At the end of a welding torch, one part must join the bent copper neck to the replaceable contact tip, pass the welding current and let out the shielding gas. Datum: the neck's end face, distances toward the arc.

- Neck: 14 mm outside, 8 mm bore, permanently joined.
- Contact tip: M6 stud, 8 mm long, seated at 50 mm.
- Ceramic insulator: M12 × 1 inside, from 1 to 11 mm, stopping against your part at 1 mm; below that its bore is 10.3 mm, down to 35 mm.
- Gas nozzle: M14 thread to 37 mm, 13 mm bore from there on.
- A 4 mm wire liner runs through the neck to the tip's stud, at 42 mm. Argon flows around it and must emerge below the insulator.

Current is 350 A at 60 % duty. It sits close to the arc and gets hot. 800 a year.

Current and heat both favour copper, turned from rod in one piece, since every extra joint would be another hot contact.

A 7.9 mm spigot enters the neck by 10 mm with 0.05 mm of gap all round, right for silver brazing. A 14 mm collar meets the neck's end and gives the insulator its stop at 1 mm. The M12 × 1 thread follows; below it the body is 10 mm, then 9.5 mm across, inside the nozzle's 13 mm bore.

The 5 mm bore leaves 0.5 mm round the liner, about 7 mm² for gas. A single 2.5 mm drill straight across at 38 mm makes two outlets, 9.8 mm² together, just below the insulator and above the M6 thread.

The cross hole leaves about 40 mm² of copper for the current, but the spigot is narrower: 29 mm². The heating current is 350 × √0.6 = 271 A: 6.8 A/mm² at the hole, and up to 9.2 A/mm² in the spigot, less what the collar takes straight from the neck's end. Even all of it would make under 1 W in the spigot's 10 mm, with the copper at 300 °C.

The part in CadQuery (millimetres):

```python
"""Tip holder. The neck's end face is z = 0, and the arc lies toward -z."""

import cadquery as cq

TIP_HOLDER = [(2.5, -50), (4.45, -50), (4.75, -49.7), (4.75, -36), (5, -35.5), (5, -10.5), (6, -9.7), (6, -3), (5.2, -3), (5.2, -1), (7, -1), (7, 0), (3.95, 0), (3.95, 9.5), (3.5, 10), (2.5, 10)]
TIP_THREAD = (6, -50, -40.5)  # diameter, start, end
GAS_HOLES = (2.5, -38)  # diameter, height

# a profile of corners (radius, height) turned about Z
holder = cq.Workplane("XZ").polyline(TIP_HOLDER).close().revolve(360, (0, 0, 0), (0, 1, 0))

d, start, end = TIP_THREAD
holder = holder.cut(cq.Workplane("XY", origin=(0, 0, start)).circle(d / 2).extrude(end - start))

d, height = GAS_HOLES
holder = holder.cut(cq.Workplane("YZ", origin=(0, 0, height)).circle(d / 2).extrude(10, both=True))

result = holder
```
